The ring round the mouth of a pressure tank, on which the lid seals.

- Datum: the tank's axis and the lid's flat underside.
- Shell: 204 outside, 2 mm wall. Its top edge ends level with the lid's underside.
- Seal: an O-ring, 205 bore and 3.5 cord, lying just outside the shell.
- Lid: flat, 236 across, pulled down by four M10 bolts on a radius of 124. The bolts swing outward.
- Upright ribs below support the ring out to a radius of 113.
- Pressure: 3 bar. This puts 2.7 kN on each bolt.
- Contents: resin or hardener; wiped with solvent.
- Needed: 400 a year.

A full O-ring groove would need two walls in a narrow ring. The shell already offers one, so this ring supplies only the floor and the outer wall.

It is laser-cut from 8 mm 304 plate, 228 outside and 204.2 inside, to slip over the shell and be welded. A rebate is then turned to 213.6 across and 2.8 deep. With the shell's edge it forms a groove 4.8 wide. The 3.5 cord is squeezed by 0.7, or 20 %, and fills about 72 % of the section, which leaves room for swelling. Pressure pushes the O-ring outward against solid metal. The gap of 0.1 between ring and shell lies on the pressure side, so the weld under the ring must run all round without a break.

Outside the rebate a land 7.2 wide stops the lid, so the bolts can't crush the seal further. The outer radius of 114 stays 5 mm inside the bolts' shanks, which can swing in and out freely.

Only the rebate needs a lathe; the two plain diameters stay as the laser leaves them.

The model, in CadQuery:

```python
"""Tank rim. Its rebate and the shell's edge make the O-ring's groove.

z = 0 is the ring's underside; the lid's underside lies on z = 8.
"""

import cadquery as cq

TANK_D = 204
RIM_D = 228
RIM_T = 8
RIM_BORE = TANK_D + 0.2
SEAL_GROOVE = (4.8, 2.8)

b, floor = TANK_D / 2 + SEAL_GROOVE[0], RIM_T - SEAL_GROOVE[1]

rim = (
    cq.Workplane("XY")
    .circle(RIM_D / 2)
    .circle(RIM_BORE / 2)
    .extrude(RIM_T)
    .cut(cq.Workplane("XY").workplane(offset=floor).circle(b).extrude(SEAL_GROOVE[1]))
)

result = rim
```
